One small bush serves four places in a soldering machine, so 1,200 are needed a year. Each sits on an M3 screw that clamps it hard between a washer and an aluminium face, with up to 1.5 kN.

What goes over it:
- an aluminium lever, 8 thick, reamed 6.00, that must swing freely;
- an acetal cam, 6 thick with a 6.2 hole, where the bush also enters a 6 mm socket 2 deep;
- two rubber sleeves, 8 long with a 6 mm bore, that end the travel of a lift. The lift can push on them sideways with 75 N.

The clamped screw must never pinch the lever or the cam. No one will oil it.

The screw has to be tight while the lever stays free, so the bush must be longer than what turns on it. At 8.2 mm it leaves 0.2 mm beside the 8 mm lever. In the socket 6.2 mm remain for the 6 mm cam, the same play.

The outside is 5.95 mm, which gives 0.05 mm in the lever's reamed hole: free, but without a wobble that would shift the wire's nip. The bore of 3.2 mm passes the M3 screw.

Free-cutting brass runs dry against aluminium and acetal, and turns quickly from bar. Its ring of 19.8 mm² carries the clamping force at 1500 / 19.8 = 76 N/mm², well within what brass bar stands. Clamped like this, bush and screw act as one stiff post, which is what the 75 N at the rubber sleeves needs.

The part in OpenSCAD (millimetres):

```openscad
// Pivot bush. Clamped solid by its screw; it carries the lever, the cam, and each buffer of the lift.

$fn = 96;

PIVOT_D = 6;
PIVOT_PLAY = 0.1;
LEVER_T = 8;
eps = 0.01;

module make_tube(outside, bore, length) {
    difference() {
        cylinder(d = outside, h = length);
        translate([0, 0, -eps])
            cylinder(d = bore, h = length + 2 * eps);
    }
}

make_tube(PIVOT_D - 0.05, 3.2, LEVER_T + 2 * PIVOT_PLAY);
```
